A robot's thin ABS body shells stand on a 3 mm steel floor plate, and this foot, fixed to the inside of a shell, locates its lower edge. The plate has a 6.6 mm hole for it, centred 14.2 mm from the shell's inner face as measured 10 mm above the plate, and that face leans inward by about 2 degrees. In assembly the shell is held 8 mm high, moved in and lowered. Two feet share a shell's weight, at most 20 N, and keep its edge from moving in or out. Eight per robot make 800 a year.

The shell must drop into place without a screw, so the foot ends in a peg: 6 mm thick in the 6.6 mm hole, and 4 mm long. That passes the 3 mm plate, yet clears it when the shell is held 8 mm high. A 1 mm chamfer at the tip finds the hole.

The shell is too thin for screws from inside, so the foot is bonded. Its face is 20 x 20 mm and leans by 2 degrees with the wall, which keeps the adhesive line even; 400 mm² is ample for 10 N. The peg stands 14 mm from the face at half its height, which leaves 0.2 mm for the adhesive.

Behind the face the block is hollowed from above to a 5 mm floor and 3 mm side walls, which saves powder and keeps the peg's root stiff. Peg and leaning face come out of one sintered PA12 piece, with no mould to pay for.

The part in CadQuery (millimetres):

```python
"""Shell foot. Its peg drops into the body floor."""

import math
import cadquery as cq

BLOCK_W = 20
FOOT_DEEP = 22
FOOT_PEG = 14
FOOT_H = 20
FOOT_LEAN = 2
PEG_D = 6
PEG_L = 4


def block(xs, ys, zs):
    size = [abs(b - a) for a, b in (xs, ys, zs)]
    return cq.Workplane("XY").box(*size, centered=False).translate((min(xs), min(ys), min(zs)))


def wedge(deep, height, lean, width):
    """A block whose face at x = 0 leans in with the wall that it is bonded to."""
    run = height / 2 * math.tan(math.radians(lean))
    return (
        cq.Workplane("XZ")
        .polyline([(-deep, 0), (run, 0), (-run, height), (-deep, height)])
        .close()
        .extrude(width / 2, both=True)
    )


peg = (
    cq.Workplane("XY", origin=(-FOOT_PEG, 0, -PEG_L))
    .circle(PEG_D / 2)
    .extrude(PEG_L)
    .faces("<Z")
    .edges()
    .chamfer(1)
)

result = (
    wedge(FOOT_DEEP, FOOT_H, FOOT_LEAN, BLOCK_W)
    .cut(block((-FOOT_DEEP, -5), (-7, 7), (5, FOOT_H)))
    .union(peg)
)
```
